- Frames a depth camera's window in the front of an indoor robot, and hides the edge of the hole in its cover.
- The cover is a white upright cylinder, 230 mm outside radius and 3 mm thick, with an oblong hole 97.6 × 31.6 mm. Datum: the hole's centre; depths are from the cylinder's axis.
- The camera is an oblong block, 90 × 25 mm, its flat front at depth 227. It is set up or down by 2 mm, and must not touch.
- A dark pane, 85 × 21 × 1.5 mm with round ends, is fixed in the bezel in front of the lenses.
- Lens centres lie from 29 mm on one side to 31 on the other, 0.5 mm before the camera's front. Each sees 40° to either side, and 30° up and down.
- It may stand at most 10 mm proud.
- Needed: 200 a year, in the cover's white.

A raised frame on a curved wall, with thin steps inside, would need a mould with little to pay for it at 200 a year. Resin printing gives the 1 mm walls and a smooth face to paint.

The back is hollowed to radius 230.1 and bonds to the cover. The sides slope from about 108 × 37 mm at the cover to 99 × 33 at the front, which has a 3 mm edge radius. The front is flat and the cover curves back, so it stands 4 mm proud in the middle and about 9 at the ends, within the 10 allowed. The frame overlaps the hole by at least 2 mm.

A collar of 97 × 32 mm dips 1.5 mm into the hole and centres the frame. The cover curves back, so the camera's flat ends stand inside this collar. Its opening is therefore 95 × 30, 2.5 mm clear all round with the camera in mid-travel. At either end of the travel 0.5 mm is left, where an opening 29 mm high would leave nothing and the camera would touch.

This collar doesn't go into the cover's present hole. A hole of 98.6 × 32.6 mm, 1 mm more each way, is asked of the cover's designer, and leaves the collar 0.3 mm above and below. The two parts must change together.

The pane drops into a pocket from behind, against a 1.5 mm lip. The window of 79 × 15 mm is 6.5 mm before the lenses, where a 40° ray from the outermost lens centre lands at 36.5 of 39.5 mm.

The part in CadQuery (millimetres):

```python
"""Camera bezel. The origin lies on the cover's axis, which is the robot's, level with the hole's centre; the front faces -y, and z is up."""

import cadquery as cq

BASE_R = 230
CAMERA = (90, 25, 25)
BEZEL = (110, 44)
BEZEL_TOP = (99, 33)
BEZEL_Y = -234
WINDOW = (79, 15)
CAMERA_PLAY = 2
CAMERA_GAP = 0.5  # what is left at either end of the camera's travel
BEZEL_COLLAR = (1, 1.5)
GLUE = 0.1


def blister(foot, top, back, front):
    """A raised oblong with round ends and sloping sides, about -y, between two distances from the robot's axis."""
    return (
        cq.Workplane("XZ")
        .workplane(offset=back)
        .slot2D(*foot)
        .workplane(offset=front - back)
        .slot2D(*top)
        .loft()
    )


collar = cq.Workplane("XZ").slot2D(
    *[size + 2 * (CAMERA_PLAY + CAMERA_GAP + BEZEL_COLLAR[0]) for size in CAMERA[:2]]
).extrude(BASE_R + 1)

bezel = (
    blister(BEZEL, BEZEL_TOP, BASE_R - 8, -BEZEL_Y)
    .faces("<Y")
    .edges()
    .fillet(3)
    .cut(cq.Workplane("XY").cylinder(2 * BEZEL[1], BASE_R + GLUE))
    .union(collar)
    .cut(cq.Workplane("XY").cylinder(2 * BEZEL[1], BASE_R - BEZEL_COLLAR[1]))
)
for size, y in (
    ([size + 2 * (CAMERA_PLAY + CAMERA_GAP) for size in CAMERA[:2]], BASE_R),
    ((WINDOW[0] + 6.4, WINDOW[1] + 6.4), -BEZEL_Y - 1.5),
    (WINDOW, -BEZEL_Y),
):
    bezel = bezel.cut(cq.Workplane("XZ").slot2D(*size).extrude(y))

result = bezel
```
